The curved front of our aspirator's stand gets a plain black label without print. Please design it.

It lies on powder-coated sheet, rolled to an outside radius of 190 mm about a level axis. Take the hood's lower edge as datum and measure up the curve. A ground weld seam runs along that edge. The bottle's opening begins 69 mm up at the middle, and the hood is at least 170 mm wide. The label's centre goes 30 mm up, midway across. Keep at least 5 mm away from the seam and from the opening.

Nothing loads it but a cloth with ethanol, wiped over it often, which must not lift its edges. It is put on by hand. Quantity: 3,000 a year.

The label has to follow a 190 mm curve and stay down under a wet cloth. It is black polycarbonate film, 0.25 mm thick, with adhesive on its back. A steel-rule die cuts it flat, and it is bent only as it is laid on.

Thin film makes that bend harmless. The stress at its surface is 2,300 MPa × 0.125/190 = 1.5 MPa, so the film hardly pulls at the adhesive along its upper and lower edges. Whether the adhesive bears years of ethanol is to be tested.

The blank is 96 mm wide and 42 mm high. Centred 30 mm up the curve, it ends 9 mm above the weld seam and about 18 mm below the bottle's opening. The corners have a radius of 3 mm, as a cloth catches a square corner more easily and starts to peel it.

CAD program (OpenSCAD, mm):

```openscad
// Label.

$fn = 96;

HOOD_R = 190;
LABEL_W = 96;
LABEL_H = 42;
LABEL_T = 0.25;
LABEL_R = 3;

HOOD_FN = 1440;                     // fine facets for the large hood radius
eps = 0.01;

module hood_skin() {
    translate([0, 0, -HOOD_R])
        rotate([0, 90, 0])
            difference() {
                cylinder(r = HOOD_R + LABEL_T, h = 2 * LABEL_W, center = true, $fn = HOOD_FN);
                cylinder(r = HOOD_R, h = 2 * LABEL_W + 2 * eps, center = true, $fn = HOOD_FN);
            }
}

module outline() {
    offset(r = LABEL_R)
        square([LABEL_W - 2 * LABEL_R, LABEL_H - 2 * LABEL_R], center = true);
}

// lies on z = 0 at its middle, curved like the hood
module label() {
    intersection() {
        hood_skin();
        linear_extrude(height = 10, center = true)
            outline();
    }
}

label();
```
